- Steady frame under a moulded serving shelf, held by a bracket at each side. The same piece should fit every level.
- Datum: middle of the shelf, on its surface; x forward, z up.
- Brackets: side faces at y = ±202.4, ledges at z = -6, with two M5 threads each at y = ±183, 45 mm apart. The pair's middle lies at x = 35, -10, -55 or -100 by level; in a three-shelf setting also at -25 and -85.
- Shelf: 495 long, underside at z = -3. From x = -205 to 174 it is 397 wide, stepped in to 352 round the bolts' heads. It is screwed from the side at x = -190, 35 and 148, z = 4, with 2.9 mm countersunk screws.
- Load: 10 kg, at worst at x = 119 on the highest level.
- Dishes pass close above and below: stay between z = -10 and 16.
- Spills. 12,000 a year.

On the highest level the load hangs 196 mm ahead of the front bolts, 49 N on each side. A flat 3 mm strip 32 wide would sag nearly 8 mm there. With the side turned up into a 21 mm flange the sag is about 0.1 mm and the stress 29 MPa, across a bolt hole. So the frame is a shallow tray of 3.04 mm S355, cut and bent, then powder-coated.

It is 404 mm wide, 0.4 less than the brackets on each side, and drops in between them. Two windows of 130 x 340 take out weight and leave a cross strip in the middle to support the shelf.

Neighbouring levels step by 45 mm, the same as the bolt spacing, so they share holes. Nine a side serve all six positions. They are 6 mm, for M5 bolts.

The flanges also take the shelf's screws, countersunk so that no head rubs on a bracket. Their holes start 2.4 mm from the bend, where two thicknesses, 6 mm, are usual. Cut before bending they would be drawn out of round, so they are drilled and countersunk after it. The open 4.5 mm hole at x = 47 starts nearer still, at 1.75 mm, and is drilled with them.

The part in build123d (millimetres):

```python
"""Tray carrier."""

import math
from collections import namedtuple
from build123d import *

SIDES = (-1, 1)  # right, left
X, Y, Z = Vector(1, 0, 0), Vector(0, 1, 0), Vector(0, 0, 1)
Fold = namedtuple("Fold", "plane path t r")  # bent sheet: the metal lies left of the path; r is the inside radius
WALL = 3  # floor of the moulded shelf
MEDIUM = 3.04
CLEAR = {3: 3.4, 4: 4.5, 5: 5.5, 6: 6.6, 8: 9}
TRAY_W = 404
TRAY_Z = 345
TRAY_PITCH = 176
THREE_TRAY_PITCH = 235
TRAY_LEVELS = [TRAY_Z + k * TRAY_PITCH for k in range(4)]
SPARE_LEVELS = [TRAY_Z + k * THREE_TRAY_PITCH for k in (1, 2)]
RAIL_X0 = -205
RAIL_X1 = 174
RAIL_TOP = 16
RAIL_HOLE_Z = 8
TRAY_SCREW_X, TRAY_SCREW_Z = (-190, 35, 148), 4
RAIL_EYE_X = 47  # an open hole ahead of the middle screw
UPRIGHT_X, UPRIGHT_STEP = 35, 45  # the brackets' middle at the lowest tray, and their set-back from tray to tray
TRAY_BOLT_HALF, TRAY_BOLT_Y, TRAY_BOLT_HOLE = UPRIGHT_STEP / 2, 183, 6  # these go down through the carrier into the ledge


def turns(corners, inset=0):
    """Each corner (u, v, radius) of a polygon, moved in by inset: start of its arc, apex, end, and the angle turned."""
    points = [Vector(c[0], c[1]) for c in corners]
    hand = math.copysign(1, sum(a.cross(b).Z for a, b in zip(points, points[1:] + points[:1])))
    for k, (point, corner) in enumerate(zip(points, corners)):
        come, go = (point - points[k - 1]).normalized(), (points[(k + 1) % len(points)] - point).normalized()
        angle = math.atan2(come.cross(go).Z, come.dot(go)) * hand
        apex = point + Z.cross(come + go) * (hand * inset / (1 + come.dot(go)))
        radius = max(corner[2] - inset * math.copysign(1, angle), 0.8) if corner[2:] and corner[2] else 0
        leg = radius * math.tan(abs(angle) / 2)
        yield apex - come * leg, apex, apex + go * leg, abs(angle)


def rounded(corners, inset=0):
    """A flat face through corners (u, v) or (u, v, radius)."""
    arcs, edges = list(turns(corners, inset)), []
    for (start, apex, end, _), following in zip(arcs, arcs[1:] + arcs[:1]):
        if (end - start).length > 1e-6:
            edges.append(Edge.make_tangent_arc(start, apex - start, end))
        edges.append(Edge.make_line(end, following[0]))
    face = Face(Wire(edges))
    return face if face.normal_at().Z > 0 else -face


def prism(plane, corners, depth, draft=0, inset=0):
    """An outline drawn depth along its plane's normal; it narrows by draft degrees."""
    foot = plane * rounded(corners, inset)
    if not draft:
        return Solid.extrude(foot, plane.z_dir * depth)
    top = plane.offset(depth) * rounded(corners, inset + abs(depth) * math.tan(math.radians(draft)))
    return Solid.make_loft([foot.outer_wire(), top.outer_wire()], ruled=True)


def peg(at, along, d, length, draft=0):
    """A round boss or hole that is d across at its start, and widens by draft degrees."""
    plane = Plane(Vector(at), z_dir=along)
    return Solid.make_cone(d / 2, d / 2 + length * math.tan(math.radians(draft)), length, plane) if draft else Solid.make_cylinder(d / 2, length, plane)


def folded(fold):
    """The section of a bent sheet, in its plane."""
    points, near, far = [Vector(*p) for p in fold.path], [], []
    ways = [(b - a).normalized() for a, b in zip(points, points[1:])]
    for point, come, go in zip(points, ways[:1] + ways, ways + ways[-1:]):
        turn = come.cross(go).Z
        other = point + Z.cross(come + go) * (fold.t / (1 + come.dot(go)))
        radii = (0, 0) if abs(turn) < 1e-9 else (fold.r + fold.t, fold.r) if turn > 0 else (fold.r, fold.r + fold.t)
        near.append((point.X, point.Y, radii[0]))
        far.append((other.X, other.Y, radii[1]))
    return fold.plane * rounded(near + far[::-1])


def flank(y):
    """The plane y to the right of the middle, looking out."""
    return Plane.XZ.offset(y)


def upright_x(z):
    return UPRIGHT_X - (z - TRAY_Z - RAIL_HOLE_Z) * UPRIGHT_STEP / TRAY_PITCH


def bracket_x(z):
    """The middle of the brackets for a tray at z."""
    return round(upright_x(z + RAIL_HOLE_Z))


def tray_bolts(z):
    return [(bracket_x(z) + a * TRAY_BOLT_HALF, s * TRAY_BOLT_Y) for s in SIDES for a in SIDES]


CARRIER_HOLES = sorted({at for z in TRAY_LEVELS + SPARE_LEVELS for at in tray_bolts(z)})  # one carrier fits every level
CARRIER = Fold(Plane.YZ, [(-TRAY_W / 2, RAIL_TOP - 1), (-TRAY_W / 2, -WALL - MEDIUM), (TRAY_W / 2, -WALL - MEDIUM), (TRAY_W / 2, RAIL_TOP - 1)], MEDIUM, 3)

with BuildPart() as carrier:
    extrude(Pos(X=RAIL_X0) * folded(CARRIER), RAIL_X1 - RAIL_X0, X)
    add(prism(flank(-250), [(RAIL_X0, -10), (RAIL_X1, -10), (RAIL_X1, 4, 3), (RAIL_X1 - 19, RAIL_TOP - 1, 25), (RAIL_X0, RAIL_TOP - 1, 6)], 500), mode=Mode.INTERSECT)
    with BuildSketch(), Locations(((RAIL_X0 + RAIL_X1) / 2, 0)), GridLocations(168, 0, 2, 1):
        RectangleRounded(130, 340, 15)
    extrude(amount=-WALL - MEDIUM, mode=Mode.SUBTRACT)
    with Locations(CARRIER_HOLES):
        Hole(TRAY_BOLT_HOLE / 2)
    with BuildSketch(Plane.XZ):
        with Locations((RAIL_EYE_X, TRAY_SCREW_Z)):
            Circle(CLEAR[4] / 2)
        with Locations([(x, TRAY_SCREW_Z) for x in TRAY_SCREW_X]):
            Circle(3.2 / 2)
    extrude(amount=TRAY_W, both=True, mode=Mode.SUBTRACT)
    add([peg((x, s * (TRAY_W / 2 - 1.3), TRAY_SCREW_Z), Y * s, 3.2, 2, 45) for x in TRAY_SCREW_X for s in SIDES], mode=Mode.SUBTRACT)

result = carrier.part
```
